The dust bin of a robot vacuum has a lid that is unhooked for emptying. Under 2.2 kPa of suction, no air may enter at the rim or slip over the filter, which stands across the bin. Datum: body axis, y rearward; mm.

- Bin rim: outside from x -70.2 to 70.2 and y -57.2 to 63.2, corners 6.2, wall 2.
- The lid's flat underside stays 1.4 above the rim when it is hooked on.
- Filter: from x -66 to 66, y 19 to 34, its frame's top level with the rim. A foam band 4 wide, centred at y 25.5, already seals its ends and underside.
- Ribs hang from the lid at y 12 and 39, and end 5.5 inside the bin's outside.
- The part stays on the lid, and is wiped and closed daily.
- 100,000 a year.

Two leaks have to be stopped, round the rim and over the filter, and both lie in the same plane. One frame with a bar across it does both, without a joint where they meet. The bar lies at y 25.5, exactly over the filter's own band, so that together they make one closed ring round the filter.

Foam 2 mm thick is squeezed to 1.4, by 30%. That is soft enough for two hooks to hold the lid and leaves something for a rim that is not quite flat. The foam's cells must be closed: open ones, squeezed so little, let air through, and soak up water when the lid is wiped. Closed cells are stiffer, so the hooks need a soft grade, which takes 20 kPa at most at this squeeze: on the 15 cm² of rim and filter frame that makes 30 N, or 15 N for each hook.

Frame and bar are 4 mm wide. The rim needs only 2, and the rest lies inside it, for a strip that can be handled and sticks well. A lid that sits to one side by the 0.3 mm that its hooks allow still leaves foam on 1.7 mm of the rim at the other. The frame still ends 1.5 mm short of the lid's ribs. It is die-cut from self-adhesive sheet, with inside corners of 2.2 mm, which resist tearing.

CAD program (CadQuery, mm):

```python
"""Bin gasket. A frame for the bin's rim, with a bar over the filter."""

import cadquery as cq

WELL = (-71, 71, -58, 64)
BIN_PLAY = 0.8
MESH_Y = 17
MESH_T = 2
FILTER_T = 15
GASKET_T = 2
GASKET_W = 4


def rect(x0, x1, y0, y1, radius, grow=0):
    return (
        cq.Workplane("XY", origin=((x0 + x1) / 2, (y0 + y1) / 2, 0))
        .rect(x1 - x0 + 2 * grow, y1 - y0 + 2 * grow)
        .extrude(GASKET_T)
        .edges("|Z")
        .fillet(radius + grow)
    )


FILTER_SEAL_Y = MESH_Y + (MESH_T + FILTER_T) / 2  # the filter's band and the gasket's bar make one narrow ring

x0, x1, y0, y1 = WELL
edge, front, rear = BIN_PLAY + GASKET_W, FILTER_SEAL_Y - GASKET_W / 2, FILTER_SEAL_Y + GASKET_W / 2

result = rect(*WELL, 7, -BIN_PLAY)
for span in ((y0 + edge, front), (rear, y1 - edge)):
    result = result.cut(rect(x0 + edge, x1 - edge, *span, 2.2))
```
